- Hides the upper part of a moving laboratory dosing head and must come off forward for service.
- Datum: the head's vertical axis, x right, y back; heights from the bench.
- Carried by the mast: an 18 mm plate at y 72 to 90, right edge at x 84.3, top at 490.3 mm. Its neck goes on upward from x -74 to -4, with a cable in front of it at x -56.
- Inside: a sliding housing, x ±71.5, whose screw heads reach y -49.2, and -51.5 below height 235; a fixed shelf at height 420 to 430, front at y -45, which runs out to the left; motors up to height 486.
- Outside: frame posts pass at y -59, a fascia at height 499, and a cable trough lies above with screw ends down to 496. The neighbouring cover stands at x -90, but its lip reaches x -85 at y -49 to -46.5, from height 256 to 488.
- The lowest 25 mm or so of the sliding housing stays visible.
- No load but hands, wiping with 70% ethanol and gentle starts and stops.
- 150 a year; no budget for a hardened mould.

For 150 large shells a year without a hardened mould I choose polyurethane, vacuum-cast in soft moulds and painted. The wall is 2.5 mm throughout.

The back is open and the sides taper by 1° toward the front, so the casting leaves its core the same way as the cover leaves the machine, but for one sidestep. The left wall clears the neighbour's lip by only 0.3 mm and widens to x -86.4 at its rear end, so drawn straight forward it would catch the lip by 1.4 mm. Once the cover is 12 mm forward and off the mast, it must be shifted 2 mm to the right. Its front stands at y = -58, 1 mm behind the posts, and its top at 493, 6 mm below the fascia and just over 3 mm below the trough's screw ends. At the cover's rear edge 0.2 mm of play remains round the mast's edge and top; the taper takes it up toward the mast's front face.

The left wall is cut away behind and above for the shelf and its wires, and the top for the mast's neck and the cable. The lower edge is an arch from about 232 mm in the middle of the front to about 253 at the sides. A 4 mm deep recess in the front still clears the housing's screw heads by 2.3 mm.

Three countersunk M3 screws go into the mast, two at its right edge and one on top, so the front stays free of them.

The part in build123d (millimetres):

```python
"""Head cover."""

import math
from build123d import *

UP, DOWN, FRONT, BACK, RIGHT, LEFT = Rot(0, 0, 0), Rot(180, 0, 0), Rot(90, 0, 0), Rot(-90, 0, 0), Rot(0, 90, 0), Rot(0, -90, 0)
ABOVE, BELOW = (Align.CENTER, Align.CENTER, Align.MIN), (Align.CENTER, Align.CENTER, Align.MAX)
CUT = Mode.SUBTRACT


def row(pitch, count=2, middle=0):
    return [middle + pitch * (k - (count - 1) / 2) for k in range(count)]


def grid(xs, ys, zs, face=UP, frame=UP):
    """A place at each x, y and z (one size or several), looking the way of face."""
    xs, ys, zs = (v if isinstance(v, (list, tuple)) else [v] for v in (xs, ys, zs))
    return [frame * Pos(x, y, z) * face for x in xs for y in ys for z in zs]


HEIGHT = 648
BASE_TOP = 56
FRAME_Z = 597
BASE_SKIN = 8
FRAME_T = 10
CAP_WALL = 3
FRAME_TOP = FRAME_Z + FRAME_T
POST_FACE = 52
SHEET = 1.5
BRACKET_T = 2
DIAGONAL = Rot(0, 0, 45)
DECK_T = 4
PLACE_PITCH = 101
LOCATOR_T = 1.5
LEAF_X = (22.5, 40)
LEAF_T = 0.5
LEAF_WASHER_T = 0.3
STRIPPER_Z = 208
BLOCK_Z = 212
BLOCK_TOP = 234
SEAL_TOP = 240
PISTON_HEAD = 5
ASPIRATE, BLOW_OUT, EJECT = 16, 2, 13  # 16 of stroke draws 28 microlitres; the stripper runs down to the nozzles' ends
PISTON_Z = SEAL_TOP + EJECT + BLOW_OUT
DRIVE_Z, DRIVE_TOP, NUT_L, PLATE = PISTON_Z + PISTON_HEAD, PISTON_Z + 31, 18, 10
MOTOR_PLATE_Z = DRIVE_TOP + NUT_L + ASPIRATE
BLOCK_Y = (-45, 48)
STRIPPER_COLUMNS = grid(row(118), row(54), 0)
GRIPPER_X = -150
SLIDE_Y, SLIDE_TOP, MAST_X, MAST_Y, MAST_TOP = (48, 56), 390, (-195.3, 84.3), (72, 90), 490.3
SLIDE_SCREW_X = row(118) + row(44)
NECK_X = -39
LEG_X, LEG_Z = (-190.3, -96), 148.7  # the mast's leg closes the gripper housing at the rear
OVERRUN = 2
LIFT_Y = 38
SHELF_FRONT = -45
SHELF_Z = SLIDE_TOP + PLATE + NUT_L + OVERRUN
COVER_WALL, COVER_DRAFT, COVER_TOP, COVER_BACK, COVER_SCREW_Y = 2.5, 1, 493, 84, 78
COVER_FRONT = -58
COVER_HALF = 87
COVER_CROWN = 3
COVER_R = (9, 9)
COVER_Z = 230
COVER_SIDE_Z = 253
RECESS_FLOOR, RECESS_MOUTH, RECESS_Z, RECESS_DEEP = (110, 205, 14), (152, 234, 36), 369, 4
JAW_BASE_Z = 234
JAW_X = (-14, 40)
JAW_Z = 219.25
JAW_T = 9.5
JAW_RUNNER_Y = 25
FINGER_T = 2.5
RAILS = {20: (17.5, 60, 6, 9.5, 8.5), 15: (10, 40, 3.5, 6, 4.5), 9: (6.5, 20, 3.5, 6, 3.5)}  # width: height, pitch, hole, counterbore, its depth
RUNNERS = {20: (77.5, 44, 4.6, 30, 36, 32, 5, 6), 15: (58.8, 32, 4, 16, 25, 25, 3, 4), 9: (28.9, 20, 2, 10, 10, 15, 3, 3)}  # length, width, gap, top, pitches, thread, depth
MOTORS = {23: (56.4, 56, 47.14, 38.1), 17: (42.3, 48, 31, 22)}  # NEMA size: side, length, screw pitch, pilot
END_STOP = 10
TIE_ARM = 9
BELT_T = 1.2
CHAIN_R = 28
CHAIN_H = 15
CHAIN_END = 20
X_CENTRES = 672
Y_CENTRES = 390
BEAM_Y = (58, 78)
BEAM_Z = (491, 567)
X_RAIL_Z = 553
X_BELT_Z = 519
FOOT_T = 30
Y_MOTOR_Y = 225
MOTOR_BLOCK_H = 35
SPACER_L = 8
IDLER_L = 13
X_IDLER = Pos(-X_CENTRES / 2, BEAM_Y[0], X_BELT_Z) * FRONT
Y_IDLER = Pos(0, Y_MOTOR_Y - Y_CENTRES, FRAME_Z) * Rot(0, 0, 90) * DOWN
CLAMP_T = 12
ARM_L = 110
ARMS = grid(row(716), BEAM_Y[0], 511, FRONT)
ANCHOR_X, Y_CHAIN_Y, CHAIN_SPAN = 278, -88, 2 * CHAIN_R + CHAIN_H + 1
TOWER_X = ANCHOR_X - CHAIN_SPAN
TRAY_X = (-270, 25)
BOARD_T = 1.6
CAP_PILLARS = grid(row(310, 3), row(200), HEIGHT - CAP_WALL)
FEED_X = -56  # where the wires enter the head cover
CAP, BUTTON, SUNK, PAN, THUMB = "ISO4762 M", "ISO7380 M", "ISO10642 M", "ISO7045 M", "thumb screw M"
CLEARANCE, COUNTERBORE = {2: 2.2, 3: 3.4, 4: 4.5, 5: 5.5, 6: 6.6}, {3: 6.5, 4: 8, 5: 10, 6: 11}
SCREWS = {
    "Post screw": (CAP, 6, 25, BASE_SKIN - 1, grid(43.5, row(32), BASE_TOP, DOWN, DIAGONAL)),
    "Frame screw": (CAP, 6, 25, FRAME_T, grid(43.5, row(32), FRAME_Z, UP, DIAGONAL)),
    "Strip screw": (BUTTON, 3, 6, SHEET, grid(POST_FACE - SHEET, row(18), row(200, 3, 275), RIGHT, DIAGONAL)),
    "Fascia screw": (BUTTON, 4, 10, SHEET, grid(row(170, 3), 10.5, FRAME_Z, DOWN)),
    "Cap screw": (SUNK, 3, 8, CAP_WALL, CAP_PILLARS),
    "Deck screw": (BUTTON, 5, 10, DECK_T / 2, grid((-290, 206), (-225, 116), BASE_TOP)),
    "Locator screw": (BUTTON, 4, 6, LOCATOR_T, grid(0, row(PLACE_PITCH), 0)),
    "Leaf screw": (PAN, 2, 2, LEAF_T + LEAF_WASHER_T, grid(row(10, 2, sum(LEAF_X) / 2), 52, LOCATOR_T)),  # the washer keeps its tip off the deck
    "X rail screw": (CAP, 5, 20, 9, grid(row(RAILS[20][1], 12), 0, 0)),
    "Y rail screw": (CAP, 5, 18, 9, grid(row(RAILS[20][1], 5), 0, 0)),
    "Lift rail screw": (CAP, 3, 12, 5.5, grid(row(RAILS[15][1], 5), 0, 0)),
    "Jaw rail screw": (CAP, 3, 10, 3, grid(row(RAILS[9][1], 5), 0, 0)),
    "X runner screw": (CAP, 5, 18, 12.8, grid(*map(row, RUNNERS[20][4:6]), RUNNERS[20][3])),
    "Y runner screw": (CAP, 5, 35, FOOT_T, grid(*map(row, RUNNERS[20][4:6]), RUNNERS[20][3])),
    "Lift runner screw": (CAP, 3, 8, 4.5, grid(*map(row, RUNNERS[15][4:6]), RUNNERS[15][3])),
    "Jaw runner screw": (CAP, 3, 12, JAW_T, grid(*map(row, RUNNERS[9][4:6]), RUNNERS[9][3])),
    "Beam screw": (CAP, 6, 25, 13.5, grid(0, BEAM_Y[1], (544, 558), FRONT)),
    "Motor screw": (CAP, 4, 10, 5, grid(row(MOTORS[23][2]), row(MOTORS[23][2]), 0, DOWN)),
    "Jaw motor screw": (CAP, 3, 10, 6, grid(row(MOTORS[17][2]), row(MOTORS[17][2]), 0)),
    "Motor block screw": (CAP, 5, 12, 4.5, grid(0, row(43), MOTOR_BLOCK_H)),
    "X idler screw": (CAP, 5, 50, SPACER_L + IDLER_L, [X_IDLER]),
    "Y idler screw": (CAP, 5, 40, SPACER_L + IDLER_L, [Y_IDLER]),
    "Clamp screw": (CAP, 3, 30, 24, grid(row(8), CLAMP_T / 2, 0)),
    "Belt screw": (CAP, 3, 20, CLAMP_T + BELT_T, grid(row(21), -BELT_T, (7, 24), BACK)),
    "Trough screw": (BUTTON, 5, 10, BRACKET_T, [p * Pos(0, 0, ARM_L) for p in ARMS]),
    "Chain screw": (BUTTON, 3, 5, 2.5, grid(-CHAIN_END / 2, row(8), 0)),
    "Anchor screw": (BUTTON, 4, 10, BRACKET_T, grid(ANCHOR_X + 14, row(18, 2, Y_CHAIN_Y + 18), FRAME_TOP)),
    "Tower screw": (BUTTON, 4, 10, BRACKET_T, grid(row(12, 2, TOWER_X - 20), sum(BEAM_Y) / 2, BEAM_Z[1])),
    "Tow bracket screw": (BUTTON, 4, 10, BRACKET_T, grid(NECK_X, MAST_Y[0], row(12, 2, X_RAIL_Z), FRONT)),
    "End stop screw": (BUTTON, 5, 16, END_STOP + 1, [UP]),
    "Shelf screw": (CAP, 5, 30, MAST_Y[1] - MAST_Y[0], grid((-177, -153, -60, 40), MAST_Y[0], SHELF_Z + PLATE / 2, BACK)),
    "Nut screw": (CAP, 3, 10, 4, [Rot(0, 0, a) * Pos(10, 0) for a in range(45, 360, 90)]),
    "Nut bracket screw": (CAP, 4, 20, PLATE, grid(row(34), sum(SLIDE_Y) / 2 - LIFT_Y, -PLATE)),
    "Block screw": (CAP, 4, 12, 3.6, grid(SLIDE_SCREW_X, SLIDE_Y[0], (BLOCK_Z + 6, BLOCK_TOP - 6), BACK)),
    "Motor plate screw": (CAP, 4, 12, 3.6, grid(SLIDE_SCREW_X, SLIDE_Y[0], MOTOR_PLATE_Z + PLATE / 2, BACK)),
    "Seal plate screw": (CAP, 3, 8, 2.5, grid(row(30, 4), row(80), BLOCK_TOP)),
    "Piston plate screw": (CAP, 3, 12, 7.5, grid(row(120), row(74), DRIVE_Z) + grid(row(50), row(79), DRIVE_Z)),
    "Stripper screw": (SUNK, 3, 10, BLOCK_Z - STRIPPER_Z, [p * Pos(0, 0, BLOCK_Z) * DOWN for p in STRIPPER_COLUMNS]),
    "Housing screw": (BUTTON, 3, 8, COVER_WALL, grid(row(80), BLOCK_Y[0], MOTOR_PLATE_Z + PLATE / 2, FRONT)),
    "Thumb screw": (THUMB, 3, 8, COVER_WALL, grid(9, BLOCK_Y[0], 226, FRONT)),
    "Jaw base screw": (CAP, 4, 16, 8, grid((-26, 30), SLIDE_Y[0], JAW_BASE_Z + PLATE / 2, BACK)),
    "Finger screw": (SUNK, 3, 8, FINGER_T, grid(row(9), JAW_Z, 0)),
    "Spring screw": (CAP, 3, 16, 9, grid(JAW_X[0], JAW_RUNNER_Y, 0, LEFT)),
    "Shell screw": (SUNK, 3, 8, COVER_WALL + 0.2, grid((-29, 40), COVER_SCREW_Y, LEG_Z, DOWN) + grid(MAST_X[0] - GRIPPER_X, COVER_SCREW_Y, 476, LEFT) + grid(50, COVER_SCREW_Y, MAST_TOP)),
    "Cover screw": (SUNK, 3, 8, COVER_WALL + 0.2, grid(MAST_X[1], COVER_SCREW_Y, (275, 470), RIGHT) + grid(16, COVER_SCREW_Y, MAST_TOP)),
    "Panel screw": (SUNK, 3, 8, COVER_WALL + 0.2, grid(LEG_X[0] - GRIPPER_X, COVER_SCREW_Y, (185, 300), LEFT) + grid(MAST_X[0] - GRIPPER_X, COVER_SCREW_Y, 448, LEFT)),
    "Tray screw": (BUTTON, 4, 10, BRACKET_T, grid((TRAY_X[0] + 8, TRAY_X[1] - 8), (133, 250), FRAME_TOP)),
    "Supply screw": (BUTTON, 3, 4, BRACKET_T, grid(row(117), row(77), 0, DOWN)),  # the supply takes 2 of screw at most
    "Board screw": (BUTTON, 3, 6, BOARD_T, [UP]),
    "Mount screw": (BUTTON, 3, 6, 2, grid(TIE_ARM, 0, 0)),
    "Short mount screw": (BUTTON, 3, 5, 2, grid(TIE_ARM, 0, 0)),  # its thread is blind in the base's skin
}


def holes(places, d, z0, z1):
    with Locations([p * Pos(0, 0, z0) for p in places]):
        Cylinder(d / 2, z1 - z0, align=ABOVE, mode=CUT)


def spots(screw, frames=(UP,)):
    return [frame * p for frame in frames for p in SCREWS[screw][4]]


def cleared(screw, frames=(UP,), sink=0):
    standard, d, _, grip, _ = SCREWS[screw]
    holes(spots(screw, frames), CLEARANCE[d], 0, grip)
    if sink:
        holes(spots(screw, frames), COUNTERBORE[d], grip, grip + sink)
    if standard == SUNK:
        with Locations([p * Pos(0, 0, grip) for p in spots(screw, frames)]):
            Cone(0, 1.12 * d, 1.12 * d, align=BELOW, mode=CUT)


def drafted(xs, ys, zs, radii, inset=0, crown=0, edge=None, rounded=0):
    """The lower edge is level, with rounded corners, or an arc through three points."""
    left, right, front, back = xs[0] + inset, xs[1] - inset, ys[0] + inset, ys[1]
    lean = (back - front) * math.tan(math.radians(COVER_DRAFT))
    with BuildPart() as body:
        with BuildSketch() as plan:
            with BuildLine():
                sides = Polyline((right - lean, front + crown), (right, back), (left, back), (left + lean, front + crown))
                SagittaArc(sides @ 0, sides @ 1, crown) if crown else Line(sides @ 0, sides @ 1)
            make_face()
            for x, radius in zip(xs, radii):
                fillet(plan.vertices().sort_by_distance((x, front))[0], max(radius - inset, 1.5))
        extrude(amount=HEIGHT)
        with BuildSketch(Plane.XZ.offset(-back)) as view:
            with BuildLine():
                low = ThreePointArc(*edge) if edge else Line((left - 0.5, zs[0]), (right + 0.5, zs[0]))
                Polyline(low @ 1, ((low @ 1).X, zs[1]), ((low @ 0).X, zs[1]), low @ 0)
            make_face()
            if rounded:
                fillet(view.vertices().group_by(Axis.Y)[0], rounded)
        extrude(amount=back - front + 1, taper=COVER_DRAFT, mode=Mode.INTERSECT)
    return body.part


def eased(body, side, radius):
    """Rounds the edges of the bottom (side 0) or top (side -1), all but the rear one."""
    return body.fillet(radius, body.faces().sort_by(Axis.Z)[side].edges().sort_by(Axis.Y)[:-1])


def dish(front):
    with BuildPart() as recess:
        for y, size in ((front - 0.2, RECESS_MOUTH), (front + RECESS_DEEP, RECESS_FLOOR)):
            with BuildSketch(Pos(0, y, RECESS_Z) * FRONT):
                RectangleRounded(*size)
        loft()
    return recess.part


xs, ys, wall, gap = row(2 * COVER_HALF), (COVER_FRONT, COVER_BACK), (-COVER_HALF - 1, 6 - COVER_HALF), SHELF_FRONT - 1
arch = [(xs[0] - 1, COVER_SIDE_Z), (0, COVER_Z), (xs[1] + 1, COVER_SIDE_Z)]
with BuildPart() as cover:
    add(eased(drafted(xs, ys, (COVER_Z, COVER_TOP), COVER_R, 0, COVER_CROWN, arch), -1, 1.5 * COVER_WALL))
    add(dish(COVER_FRONT), mode=CUT)
    with BuildPart(mode=CUT):
        add(eased(drafted(xs, ys, (1, COVER_TOP - COVER_WALL), COVER_R, COVER_WALL, COVER_CROWN), -1, COVER_WALL / 2))
        add(dish(COVER_FRONT + COVER_WALL), mode=CUT)
    with BuildSketch(Plane.YZ.offset(wall[0])):  # the left wall is open to the shelf and the wire loop
        Polygon((SLIDE_Y[0], 1), (ys[1], 1), (ys[1], HEIGHT), (gap, HEIGHT), (gap, SHELF_Z - 1), (SLIDE_Y[0], SHELF_Z - 3), align=None)
    extrude(amount=wall[1] - wall[0], mode=CUT)
    with BuildSketch(Plane.XY.offset(MAST_TOP - 3)):  # and the top to the mast's neck and the feed
        Polygon((wall[0], gap), (wall[1], gap), (wall[1] + 2, 50), (FEED_X + 12, 50), (FEED_X + 13, 71), (5, 71), (6, ys[1]), (wall[0], ys[1]), align=None)
    extrude(amount=PLATE, mode=CUT)
    cleared("Cover screw")

result = cover.part
```
